The cam in question gives a strain wave gear its oval. It carries a flexible ball bearing and must be free to centre itself in the teeth. Heights count from the bearing's inner end face.

- Bearing: 25.1 x 33.9 x 6.3 mm, inner ring about 0.6 mm thick at the track, ball circle 29.5 mm. Its snap cage can creep out toward the inner end. The thin ring grows with the fit, and the balls have little play to lose.
- Rise of 0.15 mm at two opposite lobes, with an equal fall between them.
- Hub: 15 mm body through the middle; float of at least 0.15 mm to each side.
- Driving ring: 30 mm across, face at -1.3 mm, with a slot 5.00 mm wide and 1.3 mm deep. The hub turns the ring but lets it slide square to this slot.
- Thrust washer on the face at 6.3 mm.
- Peak torque 0.51 N·m; play in the slot 0.02 mm.
- The shop cannot grind ovals. It needs 3,000 a year.

Ovals cannot be ground here, so the blank is turned from tempered 42CrMo4 and the lobes are finish-milled. The seat is an ellipse of 25.41 x 24.81 mm. That is the 0.15 mm rise plus an interference of only 0.01 mm, because the thin inner ring would pass any more on to the balls.

A shoulder 26.5 mm across stops the inner ring. Behind it a lip 29.5 mm across and 1 mm thick reaches out to the ball circle and keeps the cage from creeping off.

The 15.4 mm bore gives 0.2 mm of float each way on the hub. Two tongues on the inner face drive the cam. They are 4.98 mm wide, for 0.02 mm of play, and 1.1 mm high, so they never touch the slot's floor. They span 28 mm, nearly the ring's full width, which keeps the angle from that play small.

CAD program (CadQuery, mm):

```python
"""Floating cam. Cam of the Oldham form, with two tongues along x; z = 0 is the shoulder for the wave bearing."""

import cadquery as cq

EDGE = 0.3  # lead-in chamfer
FINE_EDGE = 0.15
SLIDE = 0.02  # play of each Oldham slide, ground off the tongue to suit its slider, within 0.005
MOTOR_PILOT_H = 2
BOSS_Z = 12.5  # seat of the flexspline
CUP_DROP = 0.1  # rim below the motor pilot
CAM_PRESS = 0.01  # on the diameter, k5 to m5: the thin inner ring grows by as much, and the balls keep their play
CAM_SHOULDER = 0.7  # a side
CAM_SHOULDER_H = 0.3
CAM_LIP_T = 1  # stops the cage before its horns leave the balls
HUB_D = 15
FLOAT = 0.2  # travel of the cam to each side
TONGUE_W = 5
TONGUE_SPAN = 28
TONGUE_H = 1.1

module = 0.175
face_z = 34
boss_t = 2.4
cup_bore = 33.9
cam_d = 25.1
cam_z = 35.8
wave_w = 6.3

cup_l = face_z + MOTOR_PILOT_H - CUP_DROP - BOSS_Z
floor_z = BOSS_Z + boss_t
ball_pcd = (cam_d + cup_bore) / 2
wave_z = cam_z - wave_w  # the cam's shoulder
# The cup flares from its floor: this rise of the cam at the balls bends the mouth out by one module
lobe = round(module * (wave_z + wave_w / 2 - floor_z) / (cup_l - boss_t), 2)
CAM_BACK = CAM_SHOULDER_H + CAM_LIP_T  # from the cam's shoulder to its inner face

# A cam before its lobes are cut: shoulder, cage lip, and a boss down to z = end
bore_r = HUB_D / 2 + FLOAT
boss_r = TONGUE_SPAN / 2
lip_r = ball_pcd / 2
shoulder_r = cam_d / 2 + CAM_SHOULDER
end = -CAM_BACK - TONGUE_H

cam = (
    cq.Workplane("XZ")
    .polyline([
        (bore_r, end + EDGE),
        (bore_r + EDGE, end),
        (boss_r - EDGE, end),
        (boss_r, end + EDGE),
        (boss_r, -CAM_BACK),
        (lip_r - FINE_EDGE, -CAM_BACK),
        (lip_r, -CAM_BACK + FINE_EDGE),
        (lip_r, -CAM_SHOULDER_H - FINE_EDGE),
        (lip_r - FINE_EDGE, -CAM_SHOULDER_H),
        (shoulder_r, -CAM_SHOULDER_H),
        (shoulder_r, wave_w),
        (bore_r + EDGE, wave_w),
        (bore_r, wave_w - EDGE),
    ])
    .close()
    .revolve(360, (0, 0, 0), (0, 1, 0))
)

# What is cut away round the two lobes, on the cam's shoulder; the long half axis lies along x
lobes = (
    cq.Workplane("XY")
    .circle(ball_pcd / 2)
    .ellipse((cam_d + CAM_PRESS) / 2 + lobe, (cam_d + CAM_PRESS) / 2 - lobe)
    .extrude(wave_w)
)
cam = cam.cut(lobes)  # finish-milled in tempered steel, not ground
cam = cam.faces(">Z").edges("%ELLIPSE").chamfer(EDGE)

# The boss is cut away beside the tongues
beside_tongues = (
    cq.Workplane("XY", origin=(0, 0, -CAM_BACK))
    .circle(ball_pcd / 2)
    .extrude(-TONGUE_H)
    .cut(cq.Workplane("XY").box(cup_bore, TONGUE_W - SLIDE, 4 * (CAM_BACK + TONGUE_H)))
)
result = cam.cut(beside_tongues)
```
